A sprung roller presses foil against a driven one. Each of its ends needs a bearing that slides in a cheek plate and can be pushed back to open the nip. Two per press, 400 a year; turning is slow and nobody will oil it often.

Datum is the sprung roller's axis, x pointing away from the driven roller. The cheeks are 12.7 mm thick with inner faces 299.6 mm apart. Each has a window 20.6 mm high, x -15 to +15. The roller's body is 293 mm long, its journals 9.9 x 14 mm. An 8.5 mm spring pushes towards the driven roller with about 50 N, or 70 N when the nip is held open, seated at x = 9, in the middle of the cheek's thickness.

A release shaft lies inside the cheeks, 21 mm out in x and 25 mm below the axis. It is 14.3 mm thick, with a flat 3.8 mm from its centre that faces outwards at rest. Turning it must open the nip by at least 2 mm.

The block is bearing and slide in one, so I mill it from brass, which runs on steel with little oil. The journal pressure is only 50 / (9.9 x 14) = 0.4 MPa.

The body, 24 x 20.4 x 12.7 mm, slides in the window with 0.2 mm of height to spare. The cheeks are painted, and 0.08 mm of paint above and below would leave only 0.04 mm, so I ask their designer to keep the windows bare. A 3 mm flange, 28.4 mm high, rests on the cheek's inner face and keeps the block from passing through. The two flanges leave the roller 0.6 mm of end play.

The flange carries a lug beyond the release shaft, its face at x = 25.4. At rest the flat stands 0.6 mm clear of it. Turned, the shaft's round side pushes the lug 2.7 mm outwards. But it pushes 25 mm below the axis, so the body tilts until its rounded corners, 22 mm apart, take up the 0.2 mm in the window. That costs 25 x 0.2 / 22 = 0.2 mm at the axis, and the driven roller's rubber springs back 0.2 mm, so the nip opens 2.3 mm, where 2 mm is needed. A body 20 mm high, with 0.6 mm to spare, would lose 0.7 mm by its tilt and open the nip only 1.8 mm.

I put a lug above as well as below, 66 mm over both, so the same piece turned over serves the opposite cheek. The lug is 7 mm wide with 4 mm fillets at its root; 70 N there gives about 31 MPa. The tilted body also rubs in the window: with a friction of 0.2, greased at assembly, the push rises to 70 / (1 - 2 x 0.2 x 25 / 22) = 128 N and the stress to about 57 MPa, which the brass still bears.

A pocket 9 mm wide and 3 mm deep seats the spring.

CAD program (OpenSCAD, mm):

```openscad
// Pinch block.

$fn = 96;

PLATE_1_2 = 12.7;
FEED_X = 314;
ROLLER_D = 54;
PINCH_D = 44.45;
FLANGE_T = 3;
PIN_D = 10;
NIP_SQUEEZE = 0.2;
PINCH_X = FEED_X + (ROLLER_D + PINCH_D) / 2 - NIP_SQUEEZE;
BLOCK_L = 24;
BLOCK_H = 20.4;  // 0.2 less than the cheek's window, so that the block hardly tilts
POCKET_D = 9;
POCKET_DEPTH = 3;
CAM_AT = [384, 973];
CAM_FLAT = 3.8;
CAM_GAP = 0.6;
LUG_W = 7;
LUG_H = 66;
LUG_X = CAM_AT[0] + CAM_FLAT + CAM_GAP - PINCH_X;

eps = 0.01;

module block() {
    translate([0, 0, -PLATE_1_2])
        linear_extrude(PLATE_1_2 + eps)
            offset(r = 1) offset(delta = -1)
                square([BLOCK_L, BLOCK_H], center = true);
}

// with a lug above and below, so that one piece serves both cheeks
module flange() {
    linear_extrude(FLANGE_T)
        offset(r = 1) offset(delta = -1)  // outer corners
            offset(r = -4) offset(delta = 4)  // corners between the flange and a lug
                polygon([
                    [-BLOCK_L / 2, -BLOCK_H / 2 - 4],
                    [LUG_X, -BLOCK_H / 2 - 4],
                    [LUG_X, -LUG_H / 2],
                    [LUG_X + LUG_W, -LUG_H / 2],
                    [LUG_X + LUG_W, LUG_H / 2],
                    [LUG_X, LUG_H / 2],
                    [LUG_X, BLOCK_H / 2 + 4],
                    [-BLOCK_L / 2, BLOCK_H / 2 + 4],
                ]);
}

module pocket() {
    translate([BLOCK_L / 2 - POCKET_DEPTH, 0, -PLATE_1_2 / 2])
        rotate([0, 90, 0])
            cylinder(d = POCKET_D, h = POCKET_DEPTH + eps);
}

difference() {
    union() {
        block();
        flange();
    }
    translate([0, 0, -PLATE_1_2 - eps])
        cylinder(d = PIN_D, h = PLATE_1_2 + FLANGE_T + 2 * eps);
    pocket();
}
```
